Wanted: the nut that clamps the lower bearing's inner ring on a pump shaft turning at 69,000 rpm. It is also the lower balancing plane, so small weights must be easy to add from below.

All distances run downward from the inner ring's lower face. The ring is 10.6 mm outside. The shaft has an M6 × 1 thread from 0.5 to 15 mm, and its last 4 mm carry two flats for a spanner, which must stay free while the nut is tightened.

The nut turns inside fixed parts and needs 1 mm from them. From 3.5 to 5.5 mm there is an eye 11.5 mm across; from 5.5 to 11 mm the eye is 19 mm across. Above 3.5 mm, a spring and a shim leave 12.5 mm.

The nut is tightened from below, with the pump's bottom lid off. It runs in vacuum, next to greased bearings, and must not rust or shed plating. 600 a year.

The fixed eyes give this nut its shape: a slim stem through the narrow one and a wide flange in the other. The stem is 9.5 mm across, 1 mm clear of the 11.5 mm eye, and presses only on the inner ring. The flange is 17 mm across and 4 mm thick, 1 mm clear of the 19 mm eye.

Overall length is 10.5 mm, so the nut ends 0.5 mm before the shaft's flats and a spanner can hold them.

Eight 2 mm holes stand on a 13 mm circle in the flange. Four are tapped M2 for trim screws, and the four between them take a pin spanner. All go right through, so they trap no gas.

I turn it from 304, which needs no plating. The rim runs at π × 0.017 × 1,150 = 61.4 m/s, for a hoop stress of 7,900 × 61.4² = 30 MPa. Tripled at a hole's edge, that is 90 MPa, against about 205 MPa yield. Thread and seat are cut in one chucking, so the nut clamps square.

The part in build123d (millimetres):

```python
"""Shaft nut. z = 0 is the flange's lower face, 10.5 mm below the inner ring; z runs up to the ring."""

import math
from build123d import *

THREAD_D = 6
NUT_D, NUT_T, NUT_STEM, NUT_L, NUT_PCD, NUT_HOLE = 17, 4, 9.5, 10.5, 13, 2


def bolt_circle(pcd, count=4, start=45):
    turns = [math.radians(start + 360 * i / count) for i in range(count)]
    return [(pcd / 2 * math.cos(a), pcd / 2 * math.sin(a)) for a in turns]


NUT_TRIM_AT = bolt_circle(NUT_PCD, 4, 0)
NUT_SPANNER_AT = bolt_circle(NUT_PCD)


def turned(corners):
    """The revolve of corners (diameter, z, chamfer if any)."""
    with BuildPart() as body:
        with BuildSketch(Plane.XZ) as half:
            Polygon(*[(c[0] / 2, c[1]) for c in corners], align=None)
            for d, z, size in (c for c in corners if len(c) == 3):
                chamfer(half.vertices().sort_by_distance((d / 2, z, 0))[0], size)
        revolve(axis=Axis.Z)
    return body.part


NUT_OUT = [(NUT_D, 0, 0.2), (NUT_D, NUT_T, 0.2), (NUT_STEM, NUT_T), (NUT_STEM, NUT_L, 0.2)]

with BuildPart() as nut:
    add(turned(NUT_OUT + [(THREAD_D, NUT_L), (THREAD_D, 0)]))
    with Locations(*NUT_TRIM_AT, *NUT_SPANNER_AT):
        Hole(NUT_HOLE / 2)

result = nut.part
```
